The forearm of a desktop robot stands 12 mm inboard of the elbow servo's horn. A piece is needed that lies on the horn and carries the forearm on three posts.

All sizes are in mm from the elbow axis, y rearward and w up, with the arm hanging.
- Horn: flat face 7.2 across, with one arm that reaches 8.7 from the axis; a screw on the axis, and a drive screw in the arm, 6.5 from the axis and 55° below rearward.
- Posts, each with an M2 screw, at (15, -12.3), (17.5, -18.5) and (25.5, -18.5).
- A forearm blade lies in the same plane, and begins at w -27.5.
- The servo gives 0.22 N m at stall, and reverses often.
- A cap of radius 4.4, with a lobe of radius 2.7 round the drive screw, lies under the heads of the horn's screws. The piece is in view, and a trim line beside the cap is wanted.
- Each robot has two, so 400 a year are needed, for dry rooms.

The horn and the posts' ends share one plane, so this is a flat plate of 2 mm acrylic, cut by laser. Turned over, it fits the other arm.

Its outline is the taut line round three circles: a disc of radius 9.5 on the horn, and radius 3.2 round the two lower posts. That leaves 2.1 mm round their 2.2 mm holes. The upper post falls inside the outline and needs no lobe. The lowest edge is at w -21.7, which is 5.8 mm above the blade.

At stall the drive screw pushes with 0.22 / 0.0065 = 34 N. Its hole and the middle one are reamed to 2.0, so that the plate has no slack when the servo reverses. The two posts that are furthest apart, 12.2 mm, could take the whole torque as a pair of 0.22 / 0.0122 = 18 N.

The trim line is a slot 1.5 mm wide, cut in the disc on the side away from the drive screw.

The model, in build123d:

```python
"""Elbow plate."""

import math
from build123d import *

SHEET = 2  # extruded acrylic to ISO 7823-2, within 0.2
M2_HOLE = 2.2
DRIVE_HOLE = 2  # reamed: a horn's two screws fit the driven plate like dowels
TRIM_SLOT = 1.5  # the chevrons round the horn caps
HORN_SCREW_AT = 6.5
LINK_R = 3.2
ELBOW_DISC_R = 9.5
ELBOW_HORN = -55
ELBOW_CHEVRON = [(3.6, 5.2), (-1.6, 6.1), (-5.6, 2.9)]
ELBOW_POSTS = [(15, -12.3), (17.5, -18.5), (25.5, -18.5)]


def polar(r, degrees):
    return r * math.cos(math.radians(degrees)), r * math.sin(math.radians(degrees))


def lobes(*circles):
    """The taut outline round circles (x, y, r), given anticlockwise."""
    spans = list(zip(circles, circles[1:] + circles[:1]))
    normals = [math.degrees(math.atan2(b[1] - a[1], b[0] - a[0]) - math.acos((a[2] - b[2]) / math.dist(a[:2], b[:2]))) for a, b in spans]
    on = lambda c, angle: Vector(c[:2]) + Vector(polar(c[2], angle))
    edges = []
    for (a, b), before, after in zip(spans, normals[-1:] + normals[:-1], normals):
        edges += [Edge.make_three_point_arc(on(a, before), on(a, before + (after - before) % 360 / 2), on(a, after)), Edge.make_line(on(a, after), on(b, after))]
    add(Face(Wire(edges)))


def holes(points, d=M2_HOLE):
    with Locations(*points):
        Circle(d / 2, mode=Mode.SUBTRACT)


def horn_holes(x, y, arm, d=DRIVE_HOLE):
    with Locations((x, y)):
        holes([(0, 0), polar(HORN_SCREW_AT, arm)], d)


def chevron(points):
    for a, b in zip(points, points[1:]):
        with Locations(Location(((a[0] + b[0]) / 2, (a[1] + b[1]) / 2), math.degrees(math.atan2(b[1] - a[1], b[0] - a[0])))):
            SlotCenterToCenter(math.dist(a, b), TRIM_SLOT, mode=Mode.SUBTRACT)


with BuildPart() as plate:
    with BuildSketch():
        lobes((0, 0, ELBOW_DISC_R), *[(*post, LINK_R) for post in ELBOW_POSTS[1:]])
        horn_holes(0, 0, ELBOW_HORN)
        chevron(ELBOW_CHEVRON)
        holes(ELBOW_POSTS)
    extrude(amount=SHEET)

result = plate.part
```
